- Floor of the sealed box round a robot's traction battery. The box must reach IP54.
- Datum: the middle of the battery's underside.
- Battery: a rigid case, 470 x 250 mm, 21 kg; it slides in lengthwise from the rear. Knocks reach 3 g.
- Below: two steel bars across the robot, 30 mm wide, 105 mm ahead and behind, each tapped M6 at 145 mm either side.
- Above: a folded aluminium hood whose feet lie on this part from 126 to 157 mm out, on both sides.
- Ends: a closing wall at 235 mm ahead; the frame of the rear cover begins 274 mm behind.
- The hood, wall and frame are joined to it permanently and tightly.
- 20 a year.

The battery is a rigid case and rests over two bars. Its 620 N in a 3 g knock goes straight through the floor into them, so the floor needs no ribs or bends. It has to be flat, tight and easy to slide on.

I use 2 mm 5052 aluminium, the same family as the hood, so that the box can be TIG welded all round. It is laser cut to 509 x 314 mm. The length runs from the closing wall to the cover's frame. The width ends flush with the hood's feet, which leaves a plain edge seam on each side.

Four 6.6 mm holes at 210 x 290 mm take M6 screws through foot and floor into the bars. They lie outside the battery space but inside the edge seams, so tightness at the screws is to be tested. The welded box is anodised against salt.

The model, in build123d:

```python
"""Battery tray."""

from build123d import *

SHEET = 2
ARM_T = 8
CLEAR = {3: 3.4, 4: 4.5, 5: 5.5, 6: 6.6, 8: 9, 10: 11, 12: 12.5}
SIDES = (-1, 1)
BEARER_HOLE_Y = 145
BATTERY = (470, 250, 135)
BEARER_PITCH = 210
BAY_FOOT = BEARER_HOLE_Y + 12
PAD_FREE = 50
PAD_SQUEEZE = 3
COVER_STANDOFF = 8
COVER_X = BATTERY[0] / 2 + PAD_FREE - PAD_SQUEEZE
BAY_X = (-BATTERY[0] / 2, COVER_X - COVER_STANDOFF)
CUT = Mode.SUBTRACT


def grid(dx, dy):
    return [(a * dx / 2, b * dy / 2) for a in SIDES for b in SIDES]


def block(x, y, z, r=0, mode=Mode.ADD):
    """A box over three spans (a single size is centred), its upright edges rounded by r."""
    (x0, x1), (y0, y1), (z0, z1) = (sorted(v) if isinstance(v, tuple) else (-v / 2, v / 2) for v in (x, y, z))
    with BuildSketch(Plane.XY.offset(z0), mode=Mode.PRIVATE) as plan:
        with Locations(((x0 + x1) / 2, (y0 + y1) / 2)):
            RectangleRounded(x1 - x0, y1 - y0, r) if r else Rectangle(x1 - x0, y1 - y0)
    extrude(plan.sketch, z1 - z0, mode=mode)


def boss(d, z0, z1, at=((0, 0),), mode=Mode.ADD):
    """Cylinders from z0 to z1 at points or places."""
    with Locations(*[(p if isinstance(p, Location) else Pos(*p)) * Pos(0, 0, (z0 + z1) / 2) for p in at]):
        Cylinder(d / 2, abs(z1 - z0), mode=mode)


def bore(d, z0, z1, at=((0, 0),)):
    boss(d, z0, z1, at, CUT)


def pierce(d, at):
    bore(d, -ARM_T - 1, ARM_T + 1, at)


BAY_SCREWS = grid(BEARER_PITCH, 2 * BEARER_HOLE_Y)

with BuildPart() as part:
    block(BAY_X, 2 * BAY_FOOT, (-SHEET, 0))
    pierce(CLEAR[6], BAY_SCREWS)

result = part.part
```
